Design the stationary ring of a sealed ball bearing that tilts 2° in a spherical iron seat, 160 mm across and 38 mm wide. Measure from the plane of the balls. Ten 22.225 mm balls run on a 125 mm circle with 0.03 mm radial play, and the heaviest loaded one presses with 36 kN. Their cage is 138 mm across. On each side a seal rests at 14 mm; its steel is 142 mm across, and its rubber bead, 146.5 mm across when free, spans 14 to 16.1 mm and must snap in. Beyond it a disc of 143.6 mm turns with the shaft, from 16.8 mm outwards. Grease arrives from a 6 mm wide groove in the seat, centred at 11 mm on one side. On the other side, at 10 mm, a 4 × 8 mm spring pin must stand about 2 mm out of the sphere, into a loading slot in the seat, to keep the ring from creeping. Yearly need: 12,000.

Ball contact at 36 kN needs hard, clean steel, so the ring is 100Cr6, turned from tube, drilled soft, through hardened and ground.

The outside is the 160 mm sphere, with 1 mm round corners that lead it into the seat. The raceway radius of 11.5 mm is 0.517 of the ball and leaves 6.4 mm of wall. The 139.5 mm shoulder clears the cage by 0.75 mm a side and gives the seal's steel a ledge at 14 mm.

A 145 mm recess leaves 0.7 mm round the turning disc. Its 146 mm groove holds the bead, and a 30° mouth opening to 146.8 mm lets the bead start.

Two opposite 3 mm grease holes at 11 mm stay 0.9 mm clear of the raceway's edge. The pin's blind hole ends at a radius of 73.5 mm, which leaves the pin 2.1 mm proud.

CAD program (CadQuery, mm):

```python
"""Outer ring."""

from math import radians, sqrt, tan
import cadquery as cq

SPHERE_D = 160  # ISO 3228 spherical seat
GREASE_Z = 11
OUTER_W, OUTER_R = 38, 1  # the round corners lead the sphere into its seat
SHOULDER_D, RECESS_D, GREASE_HOLE = 139.5, 145, 3
SEAL_GROOVE_D, SEAL_Z, SEAL_W, SEAL_R = 146, 14, 2.1, 0.5
LEAD, LEAD_ANGLE = 0.9, 30  # the mouth of the recess, wider than the seal's bead
PIN_D, PIN_L, PIN_Z, PIN_FLOOR = 4, 8, -10, 73.5  # ISO 8752 spring pin; in a loading slot it keeps the outer ring from creeping
BALL_D = 22.225
PITCH_D = 125
RACE_R, RADIAL_PLAY = 11.5, 0.03  # grooves as close round the balls as ISO 76 and ISO 281 ask for a full load rating
OUTER_RACE = (PITCH_D + BALL_D) / 2 + RADIAL_PLAY / 4 - RACE_R

# centre of the round corner, and where it meets the sphere
corner_z = OUTER_W / 2 - OUTER_R
corner_x = sqrt((SPHERE_D / 2 - OUTER_R) ** 2 - corner_z**2)
scale = (SPHERE_D / 2) / (SPHERE_D / 2 - OUTER_R)
seat_x, seat_z = corner_x * scale, corner_z * scale

ring = (
    cq.Workplane("XZ")
    .moveTo(SHOULDER_D / 2, -OUTER_W / 2)
    .lineTo(corner_x, -OUTER_W / 2)
    .tangentArcPoint((seat_x, -seat_z), relative=False)
    .threePointArc((SPHERE_D / 2, 0), (seat_x, seat_z))
    .tangentArcPoint((corner_x, OUTER_W / 2), relative=False)
    .lineTo(SHOULDER_D / 2, OUTER_W / 2)
    .close()
    .revolve(360, (0, 0, 0), (0, 1, 0))
)

race = (
    cq.Workplane("XZ")
    .moveTo(OUTER_RACE, 0)
    .circle(RACE_R)
    .revolve(360, (0, 0, 0), (0, 1, 0))
)

# recess with the seal's groove and lead-in
seal = (
    cq.Workplane("XZ")
    .moveTo(0, SEAL_Z)
    .lineTo(SEAL_GROOVE_D / 2 - SEAL_R, SEAL_Z)
    .tangentArcPoint((SEAL_R, SEAL_R))
    .lineTo(SEAL_GROOVE_D / 2, SEAL_Z + SEAL_W - SEAL_R)
    .tangentArcPoint((-SEAL_R, SEAL_R))
    .lineTo(RECESS_D / 2, OUTER_W / 2 - LEAD / tan(radians(LEAD_ANGLE)))
    .lineTo(RECESS_D / 2 + LEAD, OUTER_W / 2)
    .lineTo(0, OUTER_W / 2)
    .close()
    .revolve(360, (0, 0, 0), (0, 1, 0))
)

grease_hole = (
    cq.Workplane("YZ", origin=(0, 0, GREASE_Z))
    .circle(GREASE_HOLE / 2)
    .extrude(SPHERE_D, both=True)
)
pin = (
    cq.Workplane("XZ", origin=(0, PIN_FLOOR, PIN_Z))
    .circle(PIN_D / 2)
    .extrude(-PIN_L)
)

result = (
    ring.cut(race)
    .cut(seal)
    .cut(seal.mirror("XY"))
    .cut(grease_hole)
    .cut(pin)
)
```
